Tools for our small robot bolt to this part. Its front must follow ISO 9409-1-31.5-4-M5: a 40 h8 rim, a 20 H7 recess, four M5 threads on a 31.5 mm circle and a 5 H7 pin hole on the same circle.

Behind it is the output of a gear unit, 24 across, with six M3 threads on a 13.5 mm circle. The front face must lie 10 mm in front of that output's face. The gear's fixed nose, 38 across, ends 3.5 mm behind the output's face and must not be rubbed.

Tool and work weigh 3 kg, with their centre up to 50 mm away. The drive can twist with 8 N m. Tools are changed often, so the threads must last. A mark is needed on the rim to show zero. We make 200 a year.

The threads are used again and again, so I choose C45 steel, blackened, and turn it so that rim, recess and rear seat share one axis.

The flange is 12 thick. Ten of that is the distance asked for, and 2 mm reach back over the gear's output as a 24 mm socket that centres it. The rear face then stays 1.5 mm clear of the fixed nose.

The recess is 7 deep and leaves a 3 mm floor for six M3 screws. Their heads stay 4 mm below the front face. At about 2.2 kN of preload each, friction holds 6 × 2,200 × 0.15 × 0.00675 = 13 N m against 8.

The M5 threads go right through for full use of the 12 mm. The price is that a longer tool screw would reach the gear, so the manual must limit it. The pin hole is blind, 5 deep. A dot on the rim marks zero.

The model, in build123d:

```python
"""Tool flange. z points toward the tool: the gear output's face lies at z = 62, the front face at z = 72."""

import math
from collections import namedtuple
from itertools import count
from build123d import *

FLANGE_L = 72
LEAD_IN = 0.5
CLEAR = {2.5: 2.9, 3: 3.4, 4: 4.5, 5: 5.5, 6: 6.6, 8: 9, 10: 12}
MIDDLE = [(0, 0)]


def polar(r, angle):
    return r * math.cos(math.radians(angle)), r * math.sin(math.radians(angle))


def circle(d, count, start=0, centre=(0, 0)):
    return [(centre[0] + u, centre[1] + v) for u, v in (polar(d / 2, start + 360 * k / count) for k in range(count))]


Reducer = namedtuple("Reducer", "size ratio d flange holes screw nose length pilot back out out_t out_holes out_screw cup shaft grams")
REDUCER_11 = Reducer(11, 50, 50, 8, circle(44, 6, 30), 3, 38, 22, 50, 0, 24, 8, circle(13.5, 6), 3, 28, 6, 200)
SPIGOT = 2  # depth of the rear socket that centres the flange on the gear's output
MARK_D, MARK_DEPTH = 2, 0.8  # the dot on the rim that shows zero
TOOL_D, TOOL_T, TOOL_RECESS = 40, 12, (20, 7)  # ISO 9409-1-31.5-4-M5
TOOL_HOLES, TOOL_PIN, TOOL_PIN_DEPTH = circle(31.5, 4, 45), [polar(31.5 / 2, 90)], 5
TOOL_MARK = [(0, 64)]
CUT = Mode.SUBTRACT
STANDING = (Align.CENTER, Align.CENTER, Align.MIN)


def spot(axis, w, u=0, v=0):
    return {"X": (w, u, v), "Y": (u, w, v), "Z": (u, v, w)}[axis]


def facing(way, w, u=0, v=0, turn=0):
    """A place at w along an axis, whose own z points that way ("+X", "-Y", ...)."""
    axis = way[1]
    return Plane(spot(axis, w, u, v), x_dir=spot(axis, 0, 1), z_dir=spot(axis, int(way[0] + "1"))).location * Rot(0, 0, turn)


def places(way, w, at):
    return [facing(way, w, u, v) for u, v in at]


def rod(axis, d, a, b, at=MIDDLE, mode=Mode.ADD):
    with Locations(*places("+" + axis, min(a, b), at)):
        Cylinder(d / 2, abs(b - a), align=STANDING, mode=mode)


def bore(axis, d, a, b, at=MIDDLE):
    rod(axis, d, a, b, at, CUT)


def reamed(axis, d, face, end, at):
    """A blind H7 hole, drilled a millimetre deeper."""
    bore(axis, d, face, end, at)
    bore(axis, d - 0.2, face, end + math.copysign(1, end - face), at)


def mark(way, face, at):
    """A drilled index dot in a face that looks that way."""
    bore(way[1], MARK_D, face + int(way[0] + "1"), face - MARK_DEPTH * int(way[0] + "1"), at)


def outline(points):
    """A polygon; a third number rounds that corner."""
    corners = [p[:2] for p in points]
    area = sum(a[0] * b[1] - a[1] * b[0] for a, b in zip(corners, corners[1:] + corners[:1]))
    with BuildSketch() as sketch:
        Polygon(*(corners if area > 0 else corners[::-1]), align=None)
        for u, v, r in (p for p in points if len(p) == 3):
            fillet(sketch.vertices().sort_by_distance((u, v, 0))[0], r)
    return sketch.sketch


def turned(points, mode=Mode.ADD):
    """A half section of (radius, z) revolved about Z."""
    revolve(Plane.XZ * outline(points), Axis.Z, mode=mode)


def tool_flange_section():
    back, r, hub, (recess, deep) = FLANGE_L - TOOL_T, TOOL_D / 2, REDUCER_11.out / 2, TOOL_RECESS
    return [(4, back + SPIGOT), (hub, back + SPIGOT), (hub, back + LEAD_IN), (hub + LEAD_IN, back), (r - LEAD_IN, back), (r, back + LEAD_IN),
            (r, FLANGE_L - LEAD_IN), (r - LEAD_IN, FLANGE_L), (recess / 2 + LEAD_IN, FLANGE_L), (recess / 2, FLANGE_L - LEAD_IN),
            (recess / 2, FLANGE_L - deep), (4, FLANGE_L - deep)]


with BuildPart() as flange:
    turned(tool_flange_section())
    bore("Z", CLEAR[3], 0, FLANGE_L, REDUCER_11.out_holes)
    bore("Z", 5, 0, FLANGE_L, TOOL_HOLES)
    reamed("Z", 5, FLANGE_L, FLANGE_L - TOOL_PIN_DEPTH, TOOL_PIN)
    mark("-Y", -TOOL_D / 2, TOOL_MARK)

result = flange.part
```
